- Carries the 59 kg smoothing choke of a wall-mounted motor drive above its cooling duct. 2,000 a year.
- Datum: middle of the choke, z = 0 on four steel tabs with M6 threads at x ±201, y ±79.
- The choke is lowered on, slid back until its leads meet fixed bars, then bolted from above. The stopping place varies by 3 mm either way in y.
- Core: yoke 270 x 120 with a 3 mm clamp plate along each long side. M8 tie bolts come down at x ±178, y ±79; their underside can't be reached.
- Hood sides at x ±218.5: M4 screws at z 30, 11 and 71 behind the middle.
- Sheet walls at y ±117.5: M4 screws at z 16, x 0 and ±204. Front panels add x ±36 and ±186.
- Dusty air, 860 m³/h, rises past the yoke and needs 16,000 mm².

The base has to carry 59 kg and still let the duct's air through. It is a tray of 3 mm galvanised steel, laser-cut and bent, because 2,000 a year don't pay for a press tool. Each tab takes 59 x 9.81 / 4 = 145 N.

A window of 250 x 202 mm lies under the yoke and one of 58 x 114 mm at each side. Beside yoke and clamps they leave 250 x (202 - 126) + 2 x 58 x 114 = 32,200 mm², twice what is asked. The webs between the windows are 20 mm wide, and each end of the yoke rests 10 mm on one.

The M6 holes are slots of 7 x 12 mm, so the choke can stop where its leads touch the bars. The tray's own threads are press nuts, because a spanner hardly gets behind them.

The upstands take the hood and walls: 24 mm high at front and rear, 42 mm at the sides, where the screws sit higher. They stop short of the corners, so the bends don't run into each other.

The part in CadQuery (millimetres):

```python
"""Choke base, drawn where it sits in the drive: y = 0 is the drive's back, z = 0 its feet, and the front looks to -y.

The brief's datum lies at (0, CHOKE_Y, TOP).
"""

import cadquery as cq


def both(*points):
    """Each point and its mirror image in the first coordinate."""
    return [(side * u, v) for u, v in points for side in (-1, 1)]


def grid(us, vs):
    return [(u, v) for v in vs for u in us]


def row(count, pitch, middle=0):
    return [middle + (k - (count - 1) / 2) * pitch for k in range(count)]


THIN = 1.5
THICK = 3
CLINCH = {3: (4.2, 0.9, 6.3, 1.5), 4: (5.4, 0.9, 7.9, 2), 5: (6.4, 0.9, 8.7, 2), 6: (8.7, 0.9, 11, 4), 8: (10.5, 1.4, 12.7, 5.5), 10: (14, 2.2, 17.5, 7), 12: (17, 3.05, 20.5, 8.5)}  # shank and its length, body and its height
CLINCH_HOLE = {d: sizes[0] for d, sizes in CLINCH.items()}
TOP = 950
HOOD_HALF = 220
HOOD_SCREWS = [(-48, 980), (-108, 980)]
CHOKE_Y, CHOKE_Z = -119, TOP + THICK
ROOM_Y = 2 * CHOKE_Y  # the front of the choke's room
YOKE_L = 270
BASE_SLOT = (7, 12)
TIE_X = 178
TIE_Y = 79
TIE_BOLTS = both((TIE_X, CHOKE_Y + TIE_Y), (TIE_X, CHOKE_Y - TIE_Y))
BASE_SCREWS = both((201, CHOKE_Y + TIE_Y), (201, CHOKE_Y - TIE_Y))
BASE_RIM_Z, BASE_SIDE_Z, ROOM_SCREW_Z = TOP + 24, TOP + 42, 966
AIR_WINDOW, SIDE_WINDOW, SIDE_WINDOW_X = (YOKE_L - 20, 202), (58, 114), 174
ROOM_SCREWS = grid(row(3, 204), [ROOM_SCREW_Z])
PANEL_X = 111
APRON_SCREWS = both(*grid(row(2, 150, PANEL_X), [ROOM_SCREW_Z]))


def fold(workplane, left, right, rim):
    """The section of a sheet bent up at both ends, with inner radius THICK."""
    t, bend = THICK, 2 * THICK
    return (
        workplane.moveTo(left, rim)
        .lineTo(left, TOP + bend)
        .tangentArcPoint((left + bend, TOP), relative=False)
        .lineTo(right - bend, TOP)
        .tangentArcPoint((right, TOP + bend), relative=False)
        .lineTo(right, rim)
        .lineTo(right - t, rim)
        .lineTo(right - t, TOP + bend)
        .tangentArcPoint((right - bend, TOP + t), relative=False)
        .lineTo(left + bend, TOP + t)
        .tangentArcPoint((left + t, TOP + bend), relative=False)
        .lineTo(left + t, rim)
        .close()
    )


def windows(w, h, points, r):
    """Cutters for rounded openings in the floor."""
    return (
        cq.Workplane("XY", origin=(0, 0, TOP))
        .pushPoints(points)
        .rect(w, h)
        .extrude(THICK)
        .edges("|Z")
        .fillet(r)
    )


def discs(workplane, d, points):
    return workplane.pushPoints(points).circle(d / 2)


side, front = HOOD_HALF - THIN, ROOM_Y + THIN

rims = fold(cq.Workplane("YZ"), front, -THIN, BASE_RIM_Z).extrude(side - 7.5, both=True)
sides = fold(cq.Workplane("XZ", origin=(0, -9, 0)), -side, side, BASE_SIDE_Z).extrude(-ROOM_Y - 18)

result = (
    rims.union(sides)
    .cut(windows(*AIR_WINDOW, [(0, CHOKE_Y)], 6))
    .cut(windows(*SIDE_WINDOW, both((SIDE_WINDOW_X, CHOKE_Y)), 6))
    .cut(discs(cq.Workplane("XY", origin=(0, 0, TOP)), CLINCH_HOLE[8], TIE_BOLTS).extrude(THICK))
    .cut(windows(*BASE_SLOT, BASE_SCREWS, 3))
    .cut(discs(cq.Workplane("YZ"), CLINCH_HOLE[4], HOOD_SCREWS).extrude(side, both=True))
    .cut(discs(cq.Workplane("XZ"), CLINCH_HOLE[4], ROOM_SCREWS).extrude(-ROOM_Y))
    .cut(discs(cq.Workplane("XZ", origin=(0, CHOKE_Y, 0)), CLINCH_HOLE[4], APRON_SCREWS).extrude(CHOKE_Y - ROOM_Y))
)
```
